- Carries a drone's propeller motor and closes the controller box beneath it.
- Datum: motor axis, z = 0 on the box's rim, x outward. The rim's outline is 100 × 66 mm, from x = -66 to 34. Its corners, rounded to 6 mm, lie at (-66, ±25), (-40, ±25), (-24, ±33), (20, ±33) and (34, ±18).
- M3 screws come from below at (-26, ±23) and (18, ±23), and end at z = 7.
- Stator: bore 28 mm, z = 12 to 27, glued on.
- A 10 mm shaft turns in two bearings: 22 × 6 mm at z = 5 to 11, and 19 × 5 mm at z = 22 to 27. The lower one is fitted from below and takes the lift.
- The spinning bell is 72 mm across and starts at z = 9. Above the post, its screws reach down to z = 29.
- Three 3.5 mm leads pass at 23 mm radius, at 150°, 180° and 210°.
- Loads: 120 N up, 3 N m of torque.
- The controller below needs cooling. It is potted on the floor of its aluminium box, so its heat comes up through the box's walls. Rain and spray; 12,000 a year.

One casting can be lid, bearing housing and heat sink at once. A380 suits that: it casts thin fins and conducts heat well.

From a 3 mm lid rises a post, turned to 27.96 mm for the stator. Its bore holds both bearings, with seats of 21.99 and 18.99 mm for a light press fit. The 17 mm bore between them leaves two shoulders. The lower shoulder faces down and takes the 120 N of lift; the upper one takes the rotor's weight. The upper seat is turned with the post, which is then gripped to bore the lower seat.

Twelve radial ribs stiffen the lid and stop 1.5 mm below the bell. Seven cooling fins stand taller, to z = 9, and start at x = -40, outside the bell. Bosses give the M3 screws 7 mm of thread. The lead holes are 6 mm, for grommets.

The part in CadQuery (millimetres):

```python
"""Motor base. The box's rim, z = 0 in the brief, lies at z = 32 here."""

import math
import cadquery as cq

FLANGE_Z = (14, 18)
POD_SCREWS = [(x, y) for x in (-26, 18) for y in (-23, 23)]
POD_HALF = [(-66, -25), (-40, -25), (-24, -33), (20, -33), (34, -18)]
POD_PLAN = POD_HALF + [(x, -y) for x, y in reversed(POD_HALF)]
HOUSING_Z = (FLANGE_Z[1], 32)
LID_TOP = 35
RIB_TOP = 39.5
FIN_TOP = 41
PHASE_CIRCLE = 23
PHASE_HOLE_D = 6
PHASE_HOLES = [(PHASE_CIRCLE * math.cos(math.radians(a)), PHASE_CIRCLE * math.sin(math.radians(a))) for a in (150, 180, 210)]
LOW_BEARING, TOP_BEARING = (22, 6, 37), (19, 5, 54)  # 6900 and 6800: outside, width, height
BEARING_SEATS = (21.99, 18.99)  # the middle of M7
STATOR_BORE = 28
STATOR_Z = (44, 59)
POST_D = 27.96
POST_BORE = 17
POST_TOP = 60.5


def level(z, x=0):
    """A horizontal workplane at height z."""
    return cq.Workplane("XY", origin=(x, 0, z))


def bearing_bore():
    """Radius and height of the motor base's bore, from below. The lower shoulder takes the thrust, the upper one the rotor's weight."""
    (low_d, top_d), (_, low_w, low_z), top_z = BEARING_SEATS, LOW_BEARING, TOP_BEARING[2]
    return [(0, HOUSING_Z[1]), (low_d / 2 + 0.5, HOUSING_Z[1]), (low_d / 2, HOUSING_Z[1] + 0.5), (low_d / 2, low_z + low_w), (POST_BORE / 2, low_z + low_w),
            (POST_BORE / 2, top_z), (top_d / 2, top_z), (top_d / 2, POST_TOP - 0.5), (top_d / 2 + 0.5, POST_TOP), (0, POST_TOP)]


def motor_base_body():
    plan = cq.Sketch().polygon([*POD_PLAN, POD_PLAN[0]]).vertices().fillet(6)
    lid = level(HOUSING_Z[1]).placeSketch(plan).extrude(LID_TOP - HOUSING_Z[1], taper=2)
    boss = level(LID_TOP).circle((STATOR_BORE + 4) / 2).extrude(STATOR_Z[0] - LID_TOP, taper=1.5)
    screw_posts = level(LID_TOP).pushPoints(POD_SCREWS).circle(7.6 / 2).extrude(RIB_TOP - LID_TOP, taper=2)
    ribs = level(LID_TOP).polarArray(23, 15, 360, 12).rect(17, 2).extrude(RIB_TOP - LID_TOP, taper=2)
    fins = level(LID_TOP, -51.5).rarray(1, 6, 1, 7).rect(23, 2.2).extrude(FIN_TOP - LID_TOP, taper=2)
    phase_holes = level(HOUSING_Z[1]).pushPoints(PHASE_HOLES).circle(PHASE_HOLE_D / 2).extrude(LID_TOP - HOUSING_Z[1])
    return lid.union(boss).union(screw_posts).union(ribs).union(fins).cut(phase_holes)


def make_motor_base():
    post = level(STATOR_Z[0]).circle(POST_D / 2).extrude(POST_TOP - STATOR_Z[0]).faces(">Z").edges().chamfer(0.5)
    bore = cq.Workplane("XZ").polyline(bearing_bore()).close().revolve(360, (0, 0, 0), (0, 1, 0))
    screw_holes = level(HOUSING_Z[1]).pushPoints(POD_SCREWS).circle(3 / 2).extrude(RIB_TOP - HOUSING_Z[1])
    return motor_base_body().union(post).cut(bore).cut(screw_holes)


result = make_motor_base()
```
